We need the mount that holds a small motor and its propeller inside a hole in a blimp's foam fin.

Datum: the rotor's axis, at the middle of the fin's thickness.

- Fin: 1.5 mm foam board with a 107 mm hole. A second hole of 5 mm, for the two-wire lead, lies 60 mm ahead and 5.5 mm toward the hull.
- Parts on the hull begin 56 mm from the axis. Behind the fin there is free space.
- Motor: a can 12 mm across with two flats 10 mm apart, 15 mm long, 5 g. Its solder tabs are at the back. It must come out for replacement, and sheds 1.7 W into the air stream.
- Propeller: 90 mm across. Its plane lies 12 mm ahead of the motor's front and should match the fin's middle.
- Thrust: 0.13 N either way. Torque: up to 1.6 mN·m.

100 a year. The tail must stay light.

Cut foam is too soft to carry a motor, so one piece both lines the hole and holds the drive. Its thin ring, arms and snap clip print together in PA12, with no tool to pay for.

- The ring is 105 mm inside with a 0.9 mm wall, and clears the blades by 7.5 mm. Two pads behind the fin, 18 mm wide and reaching 65 mm from the axis, give glue area.
- A hollow spigot in the lead's hole sets the angle and passes the wires.
- Two arms 5 mm thick reach back to the motor, whose front lies 12 mm behind the fin's middle. That puts the propeller in the fin's plane.
- The motor drops in from the front onto a ledge, and two barbed arms snap over its face. They bend 0.6 mm, and a collar stops them at 1 mm.
- The last 3.5 mm of the can sit in a closed cup and the first 1.5 mm in the collar. The rest stands between open arms and fingers, so air can cool it.

CAD program (CadQuery, mm):

```python
"""Tail bridge. A ring lines the fin's hole; two arms behind it carry the motor. A hollow spigot clocks it and passes the lead"""

import cadquery as cq

FIN_THICK = 1.5  # film-faced foam board of 225 g a square metre
ROTOR_HOLE = 105
RING_WALL, RING_DEPTH, PAD_REACH, PAD_WIDTH, ARM_THICK, BAND = 0.9, FIN_THICK + 1, 65, 18, 5, 2.7
LEAD_HOLE_AT, LEAD_HOLE_D = (-60, 5.5), 5  # from the rotor's axis
LEAD_IN = 0.3
WEB = 1
MOTOR_D = 12
MOTOR_FLATS = 10
MOTOR_LENGTH = 15
PROP_PLANE = 12
SLEEVE_WALL, SLEEVE_PLAY, BARB, BARB_PLAY = 1.1, 0.15, 0.6, 0.3
CLIP_OPEN, CLIP_ARM, CLIP_FINGER, CLIP_RIB = 11.5, 3.6, 3, 2.8  # so much of the can stands out of its cup in the slipstream, between two arms and two ribbed fingers
CLIP_COLLAR, CLIP_SLOT, CLIP_ROOM = 1.5, 0.5, 1  # the collar's hold on the can, and the gaps beside and behind each arm


def motor_section(offset, bottom, top):
    plane = cq.Workplane("XY", origin=(0, 0, bottom))
    flats = plane.rect(2 * MOTOR_D, MOTOR_FLATS + 2 * offset).extrude(top - bottom)
    return plane.circle(MOTOR_D / 2 + offset).extrude(top - bottom).intersect(flats)


def motor_clip(length):
    """An open clip. The motor goes in from the front between two fingers, stops on a ledge in a shallow cup, and two barbed arms close over its face at z = 0.
    A collar on the fingers takes the can's side loads off the arms; it bridges them, and stops them before they are bent too far."""
    mouth, flat = 1.8, MOTOR_FLATS / 2 + SLEEVE_PLAY
    collar, over_arms = cq.Workplane("XY", origin=(0, 0, -CLIP_COLLAR)), 2 * (flat + SLEEVE_WALL)
    clip = (
        motor_section(SLEEVE_PLAY + SLEEVE_WALL, -length, mouth)
        .union(
            collar.rect(CLIP_ARM + 2 * (CLIP_SLOT + WEB), over_arms + 2 * (CLIP_ROOM + WEB))
            .extrude(CLIP_COLLAR + mouth)
            .edges("|Z")
            .fillet(WEB)
        )
        .cut(motor_section(SLEEVE_PLAY, -MOTOR_LENGTH, mouth))
        .cut(motor_section(-0.5, -length, 0))
    )
    # the mouth's arcs lie between the collar's corners and the sleeve's outside in radius
    clip = clip.faces(">Z").edges(cq.selectors.RadiusNthSelector(1)).chamfer(LEAD_IN)
    windows = (
        cq.Workplane("XY", origin=(0, 0, -CLIP_OPEN))
        .rarray(CLIP_ARM + MOTOR_D, CLIP_FINGER + MOTOR_D, 2, 2)
        .rect(MOTOR_D, MOTOR_D)
        .extrude(CLIP_OPEN - CLIP_COLLAR)
    )
    slots = (
        collar.rect(CLIP_ARM + 2 * CLIP_SLOT, over_arms + 2 * CLIP_ROOM)
        .extrude(CLIP_COLLAR + mouth)
        .cut(collar.rect(CLIP_ARM, over_arms).extrude(CLIP_COLLAR + mouth))
    )
    tip = MOTOR_FLATS / 2 - BARB
    barbs = (
        cq.Workplane("YZ")
        .polyline([(tip, BARB_PLAY), (flat, BARB_PLAY), (flat, mouth), (tip, BARB_PLAY + 0.2)])
        .close()
        .extrude(CLIP_ARM / 2, both=True)
        .mirror("XZ", union=True)
    )
    back = MOTOR_D / 2 + SLEEVE_PLAY + SLEEVE_WALL / 2
    ribs = (
        cq.Workplane("XZ")
        .polyline([(back, -MOTOR_LENGTH), (back + CLIP_RIB, -MOTOR_LENGTH + 2), (back + CLIP_RIB, -CLIP_OPEN + 2), (back, mouth)])
        .close()
        .extrude(CLIP_FINGER / 2, both=True)
        .mirror("YZ", union=True)
    )
    return clip.cut(windows).cut(slots).union(barbs).union(ribs)


back, inner, root, foot = -FIN_THICK / 2, ROTOR_HOLE / 2, MOTOR_D / 2 + 0.5, -PROP_PLANE - MOTOR_LENGTH - WEB
fin_face = cq.Workplane("XY", origin=(0, 0, back))

bridge = (
    fin_face.rect(2 * PAD_REACH, PAD_WIDTH)
    .extrude(-RING_WALL)
    .edges("|Z")
    .fillet(3)
    .union(fin_face.circle(inner + RING_WALL + 1).extrude(-RING_WALL))
    .union(fin_face.circle(inner + RING_WALL).extrude(RING_DEPTH))
    .union(fin_face.moveTo(*LEAD_HOLE_AT).circle(LEAD_HOLE_D / 2 - 0.1).extrude(RING_DEPTH))
    .faces(">Z")
    .edges()
    .chamfer(LEAD_IN)
    .cut(cq.Workplane("XY").circle(inner).extrude(RING_DEPTH, both=True))
)

arms = (
    cq.Workplane("XZ")
    .polyline([
        (root, foot), (root + BAND, foot), (root + 3 * BAND, -PROP_PLANE - 7), (inner + 2, -7.5), (PAD_REACH - 2, back - RING_WALL), (PAD_REACH - 2, back),
        (inner + 0.2, back), (inner + 0.2, -3), (root, -PROP_PLANE - 2),
    ])
    .close()
    .extrude(ARM_THICK / 2, both=True)
    .mirror("YZ", union=True)
)

# a band round the clip's cup takes the arms' load
band = (
    cq.Workplane("XY", origin=(0, 0, foot))
    .circle(MOTOR_D / 2 + BAND)
    .extrude(MOTOR_LENGTH + WEB - CLIP_OPEN)
    .cut(motor_section(SLEEVE_PLAY + SLEEVE_WALL / 2, foot, -PROP_PLANE - CLIP_OPEN))
)

result = (
    bridge.union(arms)
    .union(band)
    .union(motor_clip(MOTOR_LENGTH + WEB).translate((0, 0, -PROP_PLANE)))
    .cut(cq.Workplane("XY").moveTo(*LEAD_HOLE_AT).circle(1.5).extrude(4, both=True))
)
```
